- Displaces the air that draws liquid into a pipette's tip. It must sweep 20.6 µL in 16 mm, and its size may shift the volume by no more than 1%.
- Datum: the end of the rod that drives it. A plastic cap joins the two; it holds the piston from 2 to 7 mm below the datum and must not slip.
- A plastic seal with a 0.3 mm land, bored to suit, runs on it dry. The land lies 14 to 36 mm below the datum as the piston moves. A guide begins 1.8 mm above the land.
- Below the seal, the bore narrows from 3.7 to 1.1 mm over 88 mm. Air left there harms accuracy.
- Friction: up to 2.6 N. Sample vapour reaches it.
- 30,000 pieces yearly.

The diameter follows from the sweep: 20.6 µL over 16 mm is 1.287 mm², or 1.28 mm. A 1% volume error is 0.5% in diameter, about 6 µm, so the surface has to be ground. Stainless 316 wire resists the vapour. It is straightened, cut, ground centreless and polished for the dry seal.

The length is 52 mm. Even at the top of its travel the piston reaches 18 mm past the land and fills 23 µL of what would be dead air. At the bottom it reaches 40 mm past, where the bore is still about 2.5 mm wide.

Near the upper end a groove, 0.15 mm deep, keys the piston into its cap. Both ends are eased by 0.2 mm so that they don't cut the seal.

Buckling is no concern: with 26 mm free between cap and guide, a pin-ended 1.28 mm rod carries about 370 N against 2.6 N of friction.

CAD program (OpenSCAD, mm):

```openscad
// Piston. z = 0 is its lower end, 54 mm below the end of the rod; z points up, toward the rod.

$fn = 96;

PISTON_D = 1.28;
PISTON_L = 52;

// The groove keys it into its cap.
module piston_profile() {
    r = PISTON_D / 2;
    groove = PISTON_L - 2;
    polygon([
        [0, 0],
        [r - 0.2, 0],
        [r, 0.2],
        [r, groove - 1.4],
        [r - 0.15, groove - 1.2],
        [r - 0.15, groove - 0.2],
        [r, groove],
        [r, PISTON_L - 0.2],
        [r - 0.2, PISTON_L],
        [0, PISTON_L]
    ]);
}

module piston() {
    rotate_extrude() piston_profile();
}

piston();
```
